Forearm of a small indoor robot arm, 1,500 a year. Origin: wrist axis (y); x forward, z up; mm.

- Rear: roll reducer's 54 output disc, face at x = -134, twelve M3 on 40. Its fixed 64 housing ends at x = -137, and the elbow's fixed rim, 100 across, at x = -138.5. A 30 cable sleeve with a 46.5 flange enters from the front.
- Between your cheeks: wrist body, 77 wide, swinging ±120 degrees; its tail sweeps radius 52, its front end, 72 across, radius 70.
- Right: wrist reducer face, y = -39, 49 across, eight M3 on 43; 37 input pilot. The input hub's flange, 51.5 across and 2.5 thick, lies flush in the cheek's outside.
- Left: 28 journal, four M3 on 36; 6 stop pin at x = -21, z = -15.
- Motor, 40 square, 82 long, lying across at x = -87, z = -6, face at y = -39. It drives the wrist outside the right cheek.
- Air and signal socket on top at (-106, 27, 43): 26 body, four M3 on 25 square.
- A cover on each side, at y = ±46.5: M3 at x = -78, z = ±33 and at x = 29, z = 0.
- Two cable brackets on the left, at x = -123 and x = -30: each two M3 at z = ±13.
- A 47 snap-in plug in the wall between the cheeks.
- Zeroing pins: 4 through the left cheek at x = 22, z = 15.5; 3 in the rear rim at x = -132, 60 degrees from the top toward the left.

Loads: 90 N at x = 75; 23 N m in roll, 19 N m at the wrist.

The part is a hollow box with a fork at its front, needed 1,500 times a year. That suits A356 aluminium, gravity die cast with sand cores, then machined and painted. The top, bottom and front walls are 4.5 mm, but only 3.1 mm where the front wall slopes back to meet the other two. The left side is 8.5 mm; the right is 13.5 mm, and 6 mm under the motor's plate.

The cheeks stand 79 mm apart, which leaves the wrist 1 mm a side, and are 7 mm thick. On the right a ring stands 0.5 mm proud, so the reducer bears on a small machined face.

At the rear a 6 mm floor takes the roll reducer. Peak roll puts 23 ÷ (0.020 × 12) = 96 N on each screw, which clamping friction carries. The wall between the cheeks has a 47 mm opening. The sleeve's 46.5 mm flange passes through it, and so does the screwdriver. The flange has only 0.25 mm a side, which a sand core does not hold, so the opening must be cast 2 mm smaller and bored to 47 mm.

The motor slides in through a window in the right cheek. A recess round the window takes its mounting plate. A window on the left gives access to its plugs. A flat pad on top carries the socket.

CAD program (CadQuery, mm):

```python
"""Forearm."""

import math
import cadquery as cq

FOREARM_LENGTH = 260
RUN_GAP = 0.5
DRAFT = math.tan(math.radians(1.5))
ROLL_SEAM_X = 122
FOREARM_LAND = 39
FOREARM_SEAM = 46.5
FOREARM_ROWS = [(-152, 50, 48, 2), (-137.5, 50, 50, 2), (-122, 49, 57, 2.2), (-103, 47, 68, 2.5), (-78, 44, 75, 2.7), (-50, 42, 78, 2.8), (-22, 40, 78, 2.8), (0, 38.5, 78, 2.8)]
FOREARM_ROOT_X = -60
FOREARM_WALL = 4.5
ZERO_NOTCH = dict(d=3, r=50.5, length=2)  # in the top of its rim
FOREARM_GAP = [(FOREARM_ROOT_X, 26), (-64, 33), (-94, 62), (60, 62)]  # x, z of its upper half
PITCH, TAP_DRILL, CLEARANCE = 0.5, 2.55, 3.4  # of M3
HOLLOW_17 = dict(n=12, body=64, out_z=20, out_d=54, out_pcd=40, seat=30)  # seat: of the cable sleeve, in the driven link
OUTPUT_PILOT = 2
WRIST_14 = dict(n=8, out_d=49, out_pcd=43, pilot=37)
MOTOR_SIDE = 40
BELT_PITCH = 3


def belt_centres(driver, driven, teeth):
    """Centre distance of an HTD 3M drive."""
    r1, r2, centres = driver * BELT_PITCH / math.tau, driven * BELT_PITCH / math.tau, teeth
    for _ in range(30):
        lean = math.asin((r1 - r2) / centres)
        centres = (teeth * BELT_PITCH - r1 * (math.pi + 2 * lean) - r2 * (math.pi - 2 * lean)) / (2 * math.cos(lean))
    return centres


BELT_WAY = 4  # degrees from the motor toward its axis
SMALL = dict(cheek=7.5, hub_seat=5, hub_flange=(51.5, 2.5), neck=28, pcd=36)
STOP = dict(r=26, angle=215, shank=6, head=(11, 1.6))
A4_MASTERING = 60
GAUGE_PIN = (4, 5)
SEAM_GAUGE = (3, 4)
A4_SEAT_X = 106
FOREARM_FLOOR = 6
PLATE_EARS = [(-26, -8), (-12, 26), (12, 26)]
A5_PLATE_RECESS = (57, 55, -92.5, -1)  # length, height, x, z
ROOT_PLUG = 47
PLUG_SKIRT = 4.6
PLUG_LIP = 2.8
PLUG_BEAD = (0.7, 3.1)
FOREARM_WINDOW = (50, 52, -93, 1)
FOREARM_SCREWS = [(-78, 33), (-78, -33), (29, 0)]
BRACKET = dict(holes=26, tie=18)
OUTLET = (-106, 27, 43)
USER = dict(side=32, corner=4, holes=25, body=26, rear=-6)
USER_FLAT = USER["side"] + 1  # milled under the flange, and open to the left


def frame(origin, z, x):
    return cq.Location(cq.Plane(origin, xDir=x, normal=z))


def right(x, y, z):
    """On the belt side, looking outward."""
    return frame((x, -y, z), (0, -1, 0), (1, 0, 0))


def left(x, y, z):
    """On the cable side, looking outward."""
    return frame((x, y, z), (0, 1, 0), (1, 0, 0))


def ahead(x, y=0, z=0):
    return frame((x, y, z), (1, 0, 0), (0, 1, 0))


def astern(x, y=0, z=0):
    return frame((x, y, z), (-1, 0, 0), (0, -1, 0))


def pos(x, y, z=0):
    return cq.Location((x, y, z))


def up(z):
    return pos(0, 0, z)


def turn(angle):
    return cq.Location((0, 0, 0), (0, 0, 1), angle)


def polar(r, angle):
    return r * math.cos(math.radians(angle)), r * math.sin(math.radians(angle))


def circle(at, pcd, count):
    return [at * pos(*polar(pcd / 2, 360 * (k + 0.5) / count)) for k in range(count)]


def grid(at, across, along):
    return [at * pos(i * across / 2, j * along / 2) for i, j in ((1, 1), (-1, 1), (-1, -1), (1, -1))]


def bracket_holes(at):
    return [at * pos(s * BRACKET["holes"] / 2, 0) for s in (1, -1)]


def spun(points):
    """A turned solid, from (radius, z) points."""
    return cq.Workplane("XZ").polyline(points).close().revolve(360, (0, 0, 0), (0, 1, 0)).val()


def seat(d, depth, through=False, fit=True):
    """A bore below the face. Fits are H7, with a lead-in."""
    r, z = d / 2, -depth - 0.6 * through
    mouth = [(r + 0.6, 0.1), (r, -0.5)] if fit else [(r, 0.1)]
    return spun([(0, 0.1), *mouth, (r, z), (0, z)])


def tapped(depth):
    """A blind M3 thread."""
    r, core, drill_depth = 3 / 2, TAP_DRILL / 2, depth + 2 * PITCH
    return spun([(0, 0.1), (r, 0.1), (r, -depth), (core, -depth), (core, -drill_depth), (0, -drill_depth - 0.36 * core)])


def drilled(d, depth, through=True, sunk=None, tip=0.36):
    """sunk: a counterbore's diameter and depth; tip: the drill's point, in radii."""
    r, z = d / 2, -depth - 0.6 * through
    mouth = [(sunk[0] / 2, 0.1), (sunk[0] / 2, -sunk[1]), (r, -sunk[1])] if sunk else [(r, 0.1)]
    return spun([(0, 0.1), *mouth, (r, z), (0, z if through else z - tip * r)])


FOREARM_REAR_X, A4_OUTPUT_X = ROLL_SEAM_X + RUN_GAP - FOREARM_LENGTH, A4_SEAT_X + HOLLOW_17["out_z"] - FOREARM_LENGTH
A5_MOTOR_AT = right(0, FOREARM_LAND, 0) * pos(*polar(-belt_centres(32, 28, 88), BELT_WAY))
CABLE_BRACKET_AT = left(-123, FOREARM_SEAM, 0) * turn(-90)
LEAD_BRACKET_AT = left(-30, FOREARM_SEAM, 0) * turn(90)
OUTLET_AT = pos(*OUTLET)
A5_BELT = right(0, FOREARM_LAND, 0) * up(SMALL["hub_seat"])
A5_CABLE = left(0, FOREARM_LAND, 0) * up(SMALL["cheek"])
CHEEK_DEPTH = SMALL["cheek"] - RUN_GAP

# The tool and the places of each machined feature
FOREARM_FEATURES = {
    "A5 hub recess": (seat(SMALL["hub_flange"][0] + 0.5, SMALL["hub_flange"][1], fit=False), [right(0, FOREARM_SEAM, 0)]),
    "A5 hub seat": (seat(WRIST_14["pilot"], SMALL["hub_seat"], through=True), [A5_BELT]),
    "A5 reducer screws": (drilled(CLEARANCE, SMALL["hub_seat"]), circle(A5_BELT, WRIST_14["out_pcd"], WRIST_14["n"])),
    "A5 trunnion seat": (seat(SMALL["neck"], SMALL["cheek"], through=True), [A5_CABLE]),
    "A5 trunnion screws": (drilled(3, CHEEK_DEPTH), circle(A5_CABLE, SMALL["pcd"], 4)),
    "A5 stop pin": (drilled(STOP["shank"], CHEEK_DEPTH, sunk=STOP["head"]), [A5_CABLE * pos(*polar(STOP["r"], -STOP["angle"]))]),
    "A5 gauge hole": (drilled(GAUGE_PIN[0], CHEEK_DEPTH), [A5_CABLE * pos(*polar(STOP["r"] + 1, 180 - STOP["angle"]))]),
    "cover screws": (tapped(8), [side(x, FOREARM_SEAM, z) for side in (right, left) for x, z in FOREARM_SCREWS]),
    "A5 motor plate screws": (tapped(7), [A5_MOTOR_AT * pos(*p) for p in PLATE_EARS]),
    "cable bracket screws": (tapped(6.5), bracket_holes(CABLE_BRACKET_AT)),
    "lead bracket screws": (drilled(3, CHEEK_DEPTH), bracket_holes(LEAD_BRACKET_AT)),
    "tie relief": (seat(18, 2.5, fit=False), [LEAD_BRACKET_AT * pos(0, BRACKET["tie"])]),
    "A4 reducer recess": (seat(HOLLOW_17["body"] + 3, A4_OUTPUT_X - OUTPUT_PILOT - FOREARM_REAR_X, fit=False), [astern(FOREARM_REAR_X)]),
    "A4 output pilot": (seat(HOLLOW_17["out_d"], OUTPUT_PILOT), [astern(A4_OUTPUT_X - OUTPUT_PILOT)]),
    "A4 gauge hole": (drilled(*SEAM_GAUGE, through=False, tip=0.58), [ahead(FOREARM_REAR_X + 5.5) * turn(90 - A4_MASTERING) * ahead(52)]),
    "A4 sleeve seat": (seat(HOLLOW_17["seat"], FOREARM_FLOOR, through=True), [astern(A4_OUTPUT_X)]),
    "A4 output screws": (drilled(CLEARANCE, FOREARM_FLOOR), circle(astern(A4_OUTPUT_X), HOLLOW_17["out_pcd"], HOLLOW_17["n"])),
    "user socket": (seat(USER["body"] + 0.5, 1 - USER["rear"], fit=False), [OUTLET_AT]),
    "user socket screws": (tapped(7.5), grid(OUTLET_AT, USER["holes"], USER["holes"])),
}


def slab(x=(-500, 500), y=(-500, 500), z=(-500, 500)):
    return cq.Workplane().box(x[1] - x[0], y[1] - y[0], z[1] - z[0], centered=False).translate((x[0], y[0], z[0]))


def one(body):
    """The main solid that a cut leaves."""
    return cq.Workplane(obj=max(body.solids().vals(), key=lambda s: s.Volume()))


def forearm_side(y, wall=0):
    """The upper half of the forearm's outline at y, from the nose backward."""
    top = [(x, (high - wall) * (1 - (abs(y) / (half - wall)) ** n) ** (1 / n)) for x, high, half, n in FOREARM_ROWS[::-1]]
    return [polar(top[0][1], a) for a in (0, 30, 60)] + top


def forearm_trunk(wall=0):
    curves = []
    for part in (-1, -0.88, -0.68, -0.37, 0, 0.37, 0.68, 0.88, 1):
        y = part * (FOREARM_SEAM - wall)
        top = forearm_side(y, wall)
        points = [(-168, 0)] + [(x, -z) for x, z in top[:0:-1]] + top
        spline = cq.Edge.makeSpline([cq.Vector(x, y, z) for x, z in points], periodic=True, parameters=list(range(len(points) + 1)))
        curves.append(cq.Wire.assembleEdges([spline]))
    return cq.Workplane(obj=cq.Solid.makeLoft(curves))


def window(at, length, height, radius, low, high):
    """A rounded opening along the z of a place."""
    outline = cq.Sketch().rect(length, height).vertices().fillet(radius)
    return cq.Workplane(cq.Plane(at * up(low))).placeSketch(outline).extrude(high - low)


def plug_hole(at, d, depth, mouth):
    """A cored opening with a lip for the plug's bead; mouth is its height above the face."""
    r, behind = d / 2, d / 2 + PLUG_BEAD[0] + 0.1
    hole = spun([(0, -depth), (r, -depth), (behind, -PLUG_SKIRT), (behind, -PLUG_LIP), (r, -PLUG_LIP), (r, mouth), (0, mouth)])
    return cq.Workplane(obj=hole.moved(at))


def forearm_gap(wall=0):
    half = FOREARM_LAND + RUN_GAP + wall
    outline = [(x - wall, z) for x, z in FOREARM_GAP] + [(x - wall, -z) for x, z in FOREARM_GAP[::-1]]
    return cq.Workplane("XZ").polyline(outline).close().extrude(half, both=True)


def user_pad():
    """The pad under the user socket, with draft from the parting."""
    x, y, z = OUTLET
    rings = [
        cq.Sketch().rect(USER["side"] + 2 - 2 * out * DRAFT, 14 - 2 * out * DRAFT).vertices().fillet(1.5).moved(up(-out))
        for out in (y - 12, y + USER["side"] / 2)
    ]
    return cq.Workplane("XZ", origin=(x, 0, z - 5)).placeSketch(*rings).loft(ruled=True)


def forearm_outside():
    return one(one(forearm_trunk().union(user_pad())).intersect(slab(x=(FOREARM_REAR_X, 500))))


def forearm_room(reach=1):
    room = forearm_trunk(FOREARM_WALL).intersect(slab(x=(A4_OUTPUT_X + FOREARM_FLOOR, -50), y=(6 - FOREARM_LAND, FOREARM_LAND - 1)))
    room = one(one(room).cut(forearm_gap(FOREARM_WALL)))
    room = one(room.cut(window(OUTLET_AT, USER["side"] + 6, USER["side"] + 6, USER["corner"] + 3, USER["rear"], 12)))
    length, height, x, z = FOREARM_WINDOW
    return one(
        room.union(window(A5_MOTOR_AT, MOTOR_SIDE + 3, MOTOR_SIDE + 2, 5, -8, SMALL["cheek"] + reach))
        .union(window(left(x, FOREARM_SEAM, z), length, height, 12, -16, reach))
        .union(plug_hole(ahead(FOREARM_ROOT_X), ROOT_PLUG, 8, 2))
    )


def a5_plate_recess(reach=1):
    length, height, x, z = A5_PLATE_RECESS
    return window(right(x, FOREARM_LAND, z), length, height, 6, 0, SMALL["cheek"] + reach)


# The raised ring inside the right cheek on which the reducer bears
land = cq.Workplane(cq.Plane(right(0, FOREARM_LAND, 0))).circle(WRIST_14["out_d"] / 2).extrude(2)
user_flat = window(OUTLET_AT * pos(0, USER["corner"]), USER_FLAT, USER_FLAT + 2 * USER["corner"], USER["corner"], 0, 12)
zero_notch = cq.Workplane("YZ", origin=(FOREARM_REAR_X, 0, ZERO_NOTCH["r"])).circle(ZERO_NOTCH["d"] / 2).extrude(ZERO_NOTCH["length"], both=True)
machined = [tool.moved(place) for tool, places in FOREARM_FEATURES.values() for place in places]

forearm = (
    forearm_outside()
    .cut(forearm_gap())
    .union(land)
    .cut(forearm_room())
    .cut(a5_plate_recess())
    .cut(user_flat)
    .cut(zero_notch)
    .cut(cq.Workplane().newObject(machined))
)

result = forearm
```
